Four lifting feet hang below a hospital cart, and this guard screens them at the sides and rear. Measured from the point on the floor under the upright first axis of the cart's robot arm, x rearward, it is held against a flat underside 141 mm up by M5 screws at (170, ±75), (260, ±190) and (350, ±110). The feet's 25 mm rams pass it at (88, ±140) and (426, ±200). Swivelling castors sweep the space ahead of x = 61 and behind x = 473. The cart's skirt is 181 mm to each side at x = 0 and spreads by 10° a side; the guard stays inside it, and at least 60 mm above the floor. It gets wiped and kicked. We need 100 a year.

Kicks and wiping call for coated steel, and straight walls suit a bent sheet. I make an upturned tray from 1.52 mm S235, laser cut, bent and powder coated. Its top lies against the cart, and three flaps hang down to 69 mm above the floor.

The front stays open. A 36 mm hole round a front ram would start at x = 70, while the sheet starts at 71, so it would break through the edge. Two open notches take its place; the rear rams have round holes of 36 mm.

The side flaps follow the skirt's 10°, 5 mm inside it. The rear flap ends 20 mm short of each corner, so nothing has to be welded there, and the lower rear corners are rounded to 25 mm. The screw holes are 6.5 mm, to take up the tolerance of a welded frame.

The model, in FreeCAD:

```python
"""Underbody box. x and y are the brief's; z = 0 is the underside of the top sheet, 139.48 mm above the floor."""

import math
import FreeCAD as App
import Part
from FreeCAD import Vector

TAPER = 10  # each side spreads toward the rear by this angle
SKIRT = dict(half=181)
UNDERBODY = dict(front=68, rear=458, inset=5, drop=69, corner_r=25, screws=((170, 75), (260, 190), (350, 110)))
THIN = 1.52
JACK = dict(clear=36, seats=((88, -140), (88, 140), (426, -200), (426, 200)))  # as far out as the castors' swing allows
UP = Vector(0, 0, 1)


def cos(degrees):
    return math.cos(math.radians(degrees))


def tan(degrees):
    return math.tan(math.radians(degrees))


ROOMY = {4: 5.5, 5: 6.5, 8: 10.5}  # take up the tolerances of the welded chassis and the formed covers


def folded(a, b, drop, rounds):
    """Bends have an inside radius of one thickness."""
    t = THIN
    long = (b - a).Length
    edge = (b - a).normalize()
    out = UP.cross(edge)
    hinge = a - UP * t
    section = Part.Face(Part.makePolygon([a, a + UP * t, b + UP * t, b, a]))
    bend = section.revolve(hinge, edge * -1, 90)

    def at(x, y):
        """A point on the inside of the flap, x along the bend and y down from it."""
        return hinge + out * t + edge * x - UP * y

    r, s = rounds
    k = 1 - math.sqrt(0.5)
    flap = Part.Wire([
        Part.LineSegment(at(0, 0), at(long, 0)).toShape(),
        Part.LineSegment(at(long, 0), at(long, drop - r)).toShape(),
        Part.Arc(at(long, drop - r), at(long - k * r, drop - k * r), at(long - r, drop)).toShape(),
        Part.LineSegment(at(long - r, drop), at(s, drop)).toShape(),
        Part.Arc(at(s, drop), at(k * s, drop - k * s), at(0, drop - s)).toShape(),
        Part.LineSegment(at(0, drop - s), at(0, 0)).toShape(),
    ])
    return [bend, Part.Face(flap).extrude(out * t)]


def notch(x, y, wide):
    """A cutter with a round end about (x, y) that runs out through the front edge."""
    r = wide / 2
    sides = Part.makePolygon([Vector(x, y + r, -1), Vector(x - wide, y + r, -1), Vector(x - wide, y - r, -1), Vector(x, y - r, -1)])
    end = Part.Arc(Vector(x, y - r, -1), Vector(x + r, y, -1), Vector(x, y + r, -1)).toShape()
    return Part.Face(Part.Wire(sides.Edges + [end])).extrude(UP * (THIN + 2))


def both_sides(points):
    """Each (x, y, ...) and its mirror image across the cart."""
    return [(x, s * y, *rest) for x, y, *rest in points for s in (-1, 1)]


def skirt_y(x, inset=0):
    return SKIRT["half"] + x * tan(TAPER) - inset / cos(TAPER)


def underbody_sheet():
    u, edge = UNDERBODY, 2 * THIN
    front, rear = u["front"] + edge, u["rear"] - edge
    corners = [Vector(x, s * skirt_y(x, u["inset"] + edge), 0) for x, s in ((front, 1), (rear, 1), (rear, -1), (front, -1))]

    outline = corners[::-1]
    sheet = Part.Face(Part.makePolygon(outline + outline[:1])).extrude(UP * THIN)
    cuts = [notch(x, y, JACK["clear"]) for x, y in JACK["seats"][:2]]
    holes = [(x, y, JACK["clear"]) for x, y in JACK["seats"][2:]] + [(x, y, ROOMY[5]) for x, y in both_sides(u["screws"])]
    cuts += [Part.makeCylinder(d / 2, THIN + 2, Vector(x, y, -1)) for x, y, d in holes]
    for cut in cuts:
        sheet = sheet.cut(cut)

    flanges = []
    corner_r = u["corner_r"]
    for k, spare, rounds in ((0, THIN, (corner_r, 3)), (2, THIN, (3, corner_r)), (1, 20, (corner_r, corner_r))):  # sides and rear; the front is open
        a, b = corners[k], corners[(k + 1) % 4]
        relief = (b - a).normalize() * spare
        flanges += folded(a + relief, b - relief, u["drop"], rounds)
    return sheet.multiFuse(flanges).removeSplitter()


result = underbody_sheet()
Part.show(result)
```
